A hollow front pillar of a machine needs its front and top closed. The same piece carries the operator's monitor and the emergency stop. Datum: the pillar's inner face x, front y, top; depths are measured down from the top.
- It is welded between two side sheets, whose facing surfaces are at x 2 and x 83. Their shared outline runs back along the top to y 203 and has a 45 mm radius at the front corner.
- A recessed switch plate begins 517 mm down; the piece ends there.
- Stop button: 22 mm neck, at x 42.5, 460 mm down.
- Monitor bracket: two M5 screws at x 12, 63 and 127 mm down. Monitor and bracket weigh 4 kg, with their centre about 0.2 m from the hinge, and swing out 90°.
- Indoor use, visible surface. 150 a year.

One strip of 2 mm DC01, 81 mm wide, wraps the pillar from the rear of its top to the switch recess. It's laser-cut with its holes and then formed once, to an inner radius of 43 mm, so that its outside follows the 45 mm corner of the side sheets. Low-carbon sheet forms, welds and paints well.

The monitor decides the fastening. Swung out, 4 kg at 0.2 m makes 8 N m, or about 125 N of pull on the upper of two screws 64 mm apart. An M5 thread cut in 2 mm of sheet has only two and a half turns. The two holes are therefore reamed to 6.4 mm for clinch nuts, pressed in from behind, which can't be reached once the pillar is closed.

The stop button passes through a 22.3 mm hole and clamps the sheet with its own contact block. The welded side sheets stiffen the long edges.

The model, in FreeCAD:

```python
"""Right upper band, drawn where it stands in the machine: x from the machine's middle, y from the pillar's front, z up from the floor.

The pillar's inner face is at x 414 and its top at z 1440.
"""

import math

import FreeCAD as App
import Part
from FreeCAD import Vector

X, Y = Vector(1, 0, 0), Vector(0, 1, 0)


def mid(span):
    return (span[0] + span[1]) / 2


SKIN = 2
WIDTH = 998
DEPTH = 1895
WALL_Z = (92, 1440)
WALL_T = 85
CORNER_R = 45
OUTER, INNER = WIDTH / 2, WIDTH / 2 - WALL_T
SEAM_YS = (203, DEPTH - 203)
BAND_X = (INNER + SKIN, OUTER - SKIN)
RECESS_Z = (830, 921)
SWIVEL_AT = (424, -14)
SWIVEL_Z = (1300, 1390)
PANEL_HOLE_D = 22
STOP_AT = (mid(BAND_X), 0, 980)
CLINCH_M5 = (6.4, 0.9, 8.7, 2)  # clinch nut: shank, long, body, high
SWIVEL_SCREWS = [(SWIVEL_AT[0] + 2, 0, mid(SWIVEL_Z) + dz) for dz in (-32, 32)]


def holes(d, points):
    """Cylinders along Y, through the front skin."""
    return [Part.makeCylinder(d / 2, SKIN + 2, Vector(*point) - Y, Y) for point in points]


def band_section():
    """The section of the folded sheet, from the seam on top down to the recess."""
    x, seam, top, bottom = BAND_X[0], SEAM_YS[0], WALL_Z[1], RECESS_Z[1] + SKIN
    bend_y, bend_z = CORNER_R, top - CORNER_R

    def bend(r):
        k = r * math.sqrt(0.5)
        return Part.Arc(
            Vector(x, bend_y, bend_z + r),
            Vector(x, bend_y - k, bend_z + k),
            Vector(x, bend_y - r, bend_z),
        ).toShape()

    def line(a, b):
        return Part.LineSegment(Vector(x, *a), Vector(x, *b)).toShape()

    return Part.Face(Part.Wire([
        line((seam, top), (bend_y, top)),
        bend(CORNER_R),
        line((0, bend_z), (0, bottom)),
        line((0, bottom), (SKIN, bottom)),
        line((SKIN, bottom), (SKIN, bend_z)),
        bend(CORNER_R - SKIN),
        line((bend_y, top - SKIN), (seam, top - SKIN)),
        line((seam, top - SKIN), (seam, top)),
    ]))


band = band_section().extrude(X * (BAND_X[1] - BAND_X[0]))
band = band.cut(holes(PANEL_HOLE_D + 0.3, [STOP_AT]) + holes(CLINCH_M5[0], SWIVEL_SCREWS))

result = band
Part.show(result)
```
